- Job: carry everything on a 44 g indoor quadcopter and guard its blades. 40,000 a year.
- Datum: craft's centre at its lowest plane, X forward, Z up.
- Four motors at (±26.5, ±26.5), feet at z 7.2: three M1.4 × 3 screws from below on a 6.6 mm circle, 1.7 mm of thread. The shaft, with a 2.2 mm clip on it, ends 0.8 mm below the foot.
- Propellers 40 mm across; tips at z 16 to 19.
- Four grommets, 4.4 mm across, bore 2.2, on the X and Y axes 18.03 mm out, seated at z 16.8. A board and the canopy stop at z 24.1, held by 1.2 × 5 thread-forming screws.
- Two cells, 43 × 6.2 × 10.6 mm, on edge, undersides at z 1.2, entering from the rear to x 25.2. A 3 mm foam pad on top wants a 2.2 mm gap.
- A flight controller sits in the grommets, underside at z 18.3. A USB socket under it at (−12, −0.8) takes its plug from below, with the cells out. Two 1.6 mm battery leads go down to the rear at y 3 to 6. A 0.8 mm aerial lies round the outside of the rear right duct.
- Loads: 0.53 N up per motor; 2 m falls.
- Plan limit 110 × 110 mm.

Falls decide the material: PP bends and returns, and one moulding leaves no joints to crack.

Each propeller gets a duct of 42 mm bore with a 0.8 mm wall, flared to 45 mm at the lip. A wall meets that lip 2.5 mm before the blade. Four struts drop to a 1.3 mm motor pad, which leaves the 3 mm screws exactly the motor's 1.7 mm of thread. A 3 mm hole clears the shaft's clip.

The posts are 2.4 mm across, so the grommets sit tight. They are cored 1.0 mm for the screws and end at z 24.1, so the screws seat on plastic and cannot crush the rubber.

Two hoops carry the cells. The roof for the foam lies between them in plan, so the tool opens in a straight pull; the hoops widen upward at 3° a side where the halves shut. The roof slopes 3°, open to the rear, to lead the cells in. A stop under the front bridge sets their place.

The part in build123d (millimetres):

```python
"""Frame."""

import functools
import math
from build123d import *

ON_BASE = (Align.CENTER, Align.CENTER, Align.MIN)
UNDER = (Align.CENTER, Align.CENTER, Align.MAX)
SIDES = (1, -1)
HEADING = 45  # of the first duct, from the X axis, which points forward
DRAFT = 1
SHUT_OFF = 3  # the lean of edges along which a mould's halves meet
MOTOR_R = 75 / 2
MOTOR_XY = MOTOR_R * math.cos(math.radians(HEADING))
DUCT_TOP, DUCT_H, DUCT_BORE, DUCT_WALL, DUCT_FLARE = 18, 5.4, 42, 0.8, 0.7
DUCT_BOTTOM = DUCT_TOP - DUCT_H
DUCT_LIP_R = DUCT_BORE / 2 + DUCT_WALL + DUCT_FLARE
PAD_TOP, PAD_T, PAD_D, PAD_HOLE, PAD_BLEND = 7.2, 1.3, 9.6, 3, 2.5
PAD_MID = PAD_TOP - PAD_T / 2
STRUT_ANGLES = (56, 148, 212, 304)  # from the outward line
STRUT_W, STRUT_FOOT_W, STRUT_EDGE = 2, 3.2, 0.4
STRUT_PATH = [(7, PAD_MID), (9.5, PAD_MID + 1.6), (19.6, DUCT_BOTTOM - 0.7), (21.4, DUCT_BOTTOM + 0.8)]  # radius, height
MOTOR_PCD = 6.6
MOTOR_SCREW_HOLE = 1.6
STACK_PITCH = 25.5  # whoop board pattern
POST_R = STACK_PITCH / math.sqrt(2)
WEB_H, WEB_FROM, ARM_W, SPINE_W, WINDOW_R = 3, 16.6, 1.4, 2, 0.7
BRIDGE_FROM, BRIDGE_TO, BRIDGE_BOW, WEB_EDGE = 25.2, 27.4, 3, 0.4
MARK_D, MARK_DEPTH = 1.2, 0.1  # a round mark on each bridge
CLEAT, CLEAT_ANGLES, CLEAT_GAP = (0.8, 1, 1.4), (0, 24), 0.7  # under the right web: they pinch the aerial against the rear duct
SEAT_D, SEAT_Z, STEP_W, STEP_TO = 6, 16.8, 6.6, 24.2  # each web steps down to its grommet's seat
POST_D, POST_EDGE, PILOT_D, PILOT_MOUTH, PILOT_DEPTH = 2.4, 0.2, 1, 1.3, 5.8
CELL_T = 6.2
CELL_W = 10.6
CRADLE_X, FLOOR_T, STRAP_T, HOOP_X, HOOP_W, CELL_PLAY = 3.3, 1.2, 0.8, 9, 2.8, 0.3  # a USB plug passes behind the rear hoop
GRIP_T = 3
GRIP_GAP = 2.2
GRIP_SLOPE = 3
ROOF_W, ROOF_T, LIP_T, LIP_GAP = 13.6, 0.9, 0.8, 0.4  # the foam is pushed in between the rails and two deep lips, which take the cells' drag
RAIL_T, RAIL_H = 1, 3.8
CRADLE_TOP = FLOOR_T + CELL_W
STOP_T, STOP_W, STOP_Z = 1.4, 10, 7.5
BUMPER_GAP, LEAD_WAY_Y = 0.5, 2.4  # in a hard landing the cells meet a bar at each end, 1 mm before the USB socket; the leads pass to the left of the rear one
VTX_Z = 23.3
VTX_T = 0.8
VTX_TOP = VTX_Z + VTX_T
POST_TOP = VTX_TOP  # the screws, and the canopy's bosses, seat on the posts and cannot crush the grommets


def lean(height, angle=DRAFT):
    return height * math.tan(math.radians(angle))


def duct_places():
    """Each with its X pointing outward."""
    return PolarLocations(MOTOR_R, 4, HEADING)


def duct_curve(out):
    """Three points up the flared wall, so far out from the bore."""
    r = DUCT_BORE / 2 + out
    return [(r, DUCT_BOTTOM), (r + 0.3 * DUCT_FLARE, DUCT_BOTTOM + DUCT_H / 2), (r + DUCT_FLARE, DUCT_TOP)]


def round_rear_duct(angle, z):
    """On the outside of the rear right duct, with its X pointing away from the wall."""
    return Location((-MOTOR_XY, -MOTOR_XY, z), angle) * Pos(duct_curve(DUCT_WALL)[1][0], 0)


@functools.cache
def duct_room():
    """All that lies inside the middle of a duct's wall."""
    with BuildPart() as room:
        with BuildSketch(Plane.XZ):
            with BuildLine():
                wall = duct_curve(DUCT_WALL / 2)
                ThreePointArc(*wall)
                Polyline(wall[-1], (wall[-1][0], POST_TOP), (0, POST_TOP), (0, 0), (wall[0][0], 0), wall[0])
            make_face()
        revolve(axis=Axis.Z)
    return room.part


@functools.cache
def duct():
    """One duct with its four struts and its motor pad."""
    with BuildPart() as strut:
        for r, z in STRUT_PATH:
            with BuildSketch(Plane.YZ.offset(r)) as section:
                with Locations((0, z)):
                    Rectangle(STRUT_FOOT_W if r > DUCT_BORE / 2 else STRUT_W, PAD_T)
                chamfer(section.vertices(), STRUT_EDGE)
        loft(ruled=True)
    with BuildPart() as unit:
        with BuildSketch(Plane.XZ):
            with BuildLine():
                inner, outer = duct_curve(0), duct_curve(DUCT_WALL)
                ThreePointArc(*inner)
                ThreePointArc(*outer)
                Line(inner[0], outer[0])
                Line(inner[-1], outer[-1])
            make_face()
        revolve(axis=Axis.Z)
        with BuildSketch(Plane.XY.offset(PAD_TOP - PAD_T)) as pad:
            Circle(PAD_D / 2)
            for angle in STRUT_ANGLES:
                Rectangle(STRUT_PATH[0][0], STRUT_W, rotation=angle, align=(Align.MIN, Align.CENTER))
            fillet([v for v in pad.vertices() if abs(math.hypot(v.X, v.Y) - PAD_D / 2) < 0.01 and abs(v.Y) > 0.1], PAD_BLEND / 2)
            Circle(PAD_HOLE / 2, mode=Mode.SUBTRACT)
            with PolarLocations(MOTOR_PCD / 2, 3):
                Circle(MOTOR_SCREW_HOLE / 2, mode=Mode.SUBTRACT)
        extrude(amount=PAD_T)
        for angle in STRUT_ANGLES:
            add(strut.part, rotation=(0, 0, angle))
    return unit.part


@functools.cache
def web_blank():
    """Bridge, spine, arms and seat between two ducts, at the full height of the lip."""
    reach = MOTOR_XY - DUCT_BORE / 2
    with BuildSketch() as windows:
        with Locations((WEB_FROM + ARM_W, 0)):
            Rectangle(BRIDGE_FROM - WEB_FROM - ARM_W, 4 * reach, align=(Align.MIN, Align.CENTER))
        Rectangle(2 * MOTOR_R, SPINE_W, mode=Mode.SUBTRACT)
        with Locations((POST_R, 0)):
            Circle(SEAT_D / 2, mode=Mode.SUBTRACT)
        with duct_places():
            Circle(DUCT_LIP_R + 0.1, mode=Mode.SUBTRACT)
        fillet(windows.vertices(), WINDOW_R)
    with BuildPart() as web:
        with BuildSketch(Plane.XY.offset(DUCT_TOP)):
            with BuildLine():
                bow = [(BRIDGE_TO + BRIDGE_BOW, reach - 0.7), (BRIDGE_TO, 0), (BRIDGE_TO + BRIDGE_BOW, 0.7 - reach)]
                ThreePointArc(*bow)
                Polyline(bow[0], (bow[0][0], 2 * reach), (WEB_FROM, 2 * reach), (WEB_FROM, -2 * reach), (bow[0][0], -2 * reach), bow[-1])
            make_face()
            with Locations((POST_R, 0)):
                Circle(SEAT_D / 2)
            add(windows.sketch, mode=Mode.SUBTRACT)
        extrude(amount=-WEB_H)
    return web.part


@functools.cache
def web():
    """With its rounded bridge, the mark on it, and the step down to the grommet's seat."""
    with BuildPart() as unit:
        add(web_blank())
        fillet(unit.edges().group_by(Axis.Z)[-1].filter_by(GeomType.CIRCLE).sort_by(Axis.X)[-1], WEB_EDGE)
        with Locations((STEP_TO, 0, SEAT_Z)):
            Box(2 * SEAT_D, STEP_W, WEB_H, align=(Align.MAX, Align.CENTER, Align.MIN), mode=Mode.SUBTRACT)
        with Locations(((BRIDGE_FROM + BRIDGE_TO - WEB_EDGE) / 2, 0, DUCT_TOP)):
            Hole(MARK_D / 2, MARK_DEPTH)
    return unit.part


def web_tab(x, thickness, y_from, y_to, bottom):
    """A wall that hangs from a web's underside."""
    with BuildPart() as tab:
        with BuildSketch(Plane.XY.offset(DUCT_TOP - WEB_H)), Locations((x, y_from)):
            Rectangle(thickness, y_to - y_from, align=(Align.MIN, Align.MIN))
        extrude(amount=bottom + WEB_H - DUCT_TOP, taper=DRAFT / 2)
        fillet(tab.edges().filter_by(Axis.Y).group_by(Axis.Z)[0], WEB_EDGE)
    return tab.part


def cradle_half_width(z):
    """The cradle opens upward."""
    return CELL_T + CELL_PLAY + STRAP_T / 2 + lean(z - CRADLE_TOP / 2, DRAFT / 2)


def rails(bottom, top):
    """Both rails of the cradle, between two heights; their ends run into the ducts."""
    low, high = cradle_half_width(bottom), cradle_half_width(top)
    with BuildPart() as pair:
        with BuildSketch(Plane.YZ):
            Polygon((low, bottom), (low + RAIL_T, bottom), (high + RAIL_T, top), (high, top), align=None)
        extrude(amount=WEB_FROM + ARM_W / 2, both=True)
        mirror(about=Plane.XZ)
    return pair.part


def hoop_places():
    return Locations(*((CRADLE_X + side * HOOP_X, 0) for side in SIDES))


def hoop_block(out, floor, top):
    """The space of one hoop, so far out from the cells."""
    with BuildPart() as block:
        for z in (floor, top):
            with BuildSketch(Plane.XY.offset(z)):
                Rectangle(HOOP_W + 2 * lean(z, SHUT_OFF), 2 * (cradle_half_width(z) + out))
        loft()
    return block.part


def hoop_room(top):
    """The two pockets of a hoop, with the wall between them."""
    with BuildPart() as room:
        add(hoop_block(0, FLOOR_T, top))
        with BuildSketch(Plane.YZ):
            Trapezoid(STRAP_T + 2 * lean(CRADLE_TOP / 2, DRAFT / 2), CRADLE_TOP, 90 - DRAFT / 2, align=(Align.CENTER, Align.MIN))
        extrude(amount=HOOP_W, both=True, mode=Mode.SUBTRACT)
    return room.part


def roof_block(length, bottom, top):
    """From rail to rail, between two heights over the ramp that carries the foam."""
    fall = lean(length / 2, GRIP_SLOPE)
    with BuildPart() as block:
        with BuildSketch(Plane.XZ), Locations((CRADLE_X, CRADLE_TOP + GRIP_GAP)):
            Polygon((-length / 2, bottom + fall), (length / 2, bottom - fall), (length / 2, top - fall), (-length / 2, top + fall), align=None)
        extrude(amount=cradle_half_width(CRADLE_TOP) + RAIL_T / 2, both=True)
    return block.part


@functools.cache
def make_frame():
    with BuildPart() as roof:
        add(roof_block(ROOF_W, -GRIP_T, ROOF_T))
        add(roof_block(ROOF_W - 2 * LIP_T, -GRIP_T, 0), mode=Mode.SUBTRACT)
        split(bisect_by=Plane.XY.offset(CRADLE_TOP + LIP_GAP))
    with BuildPart() as frame:
        with PolarLocations(0, 4):
            add(web())
        add(rails(CRADLE_TOP, CRADLE_TOP + RAIL_H))
        # Bars over both ends of the cells
        rail = cradle_half_width(CRADLE_TOP) + RAIL_T
        add(web_tab(WEB_FROM, ARM_W, -rail, rail, CRADLE_TOP + BUMPER_GAP))
        add(web_tab(-WEB_FROM - ARM_W, ARM_W, -rail, LEAD_WAY_Y, CRADLE_TOP + BUMPER_GAP))
        with duct_places():
            add(duct_room(), mode=Mode.SUBTRACT)
            add(duct())
        # Cradle: the roof lies between the hoops, so that it moulds in a straight pull
        with hoop_places():
            add(hoop_block(RAIL_T, 0, CRADLE_TOP) - hoop_room(CRADLE_TOP))
        add(roof.part)
        add(web_tab(BRIDGE_FROM, STOP_T, -STOP_W / 2, STOP_W / 2, STOP_Z))
        with Locations(*(round_rear_duct(angle, DUCT_TOP - WEB_H) for angle in CLEAT_ANGLES)), Locations((CLEAT_GAP, 0)):
            Box(*CLEAT, align=(Align.MIN, Align.CENTER, Align.MAX))
        # Posts, cored for thread-forming screws
        height = POST_TOP - POST_EDGE - SEAT_Z
        with PolarLocations(POST_R, 4):
            with Locations((0, 0, SEAT_Z)):
                Cone(POST_D / 2 + lean(height, DRAFT / 2), POST_D / 2, height, align=ON_BASE)
            with Locations((0, 0, POST_TOP)):
                Cone(POST_D / 2, POST_D / 2 - POST_EDGE, POST_EDGE, align=UNDER)
                CounterSinkHole(PILOT_D / 2, PILOT_MOUTH / 2, PILOT_DEPTH)
    return frame.part


result = make_frame()
```
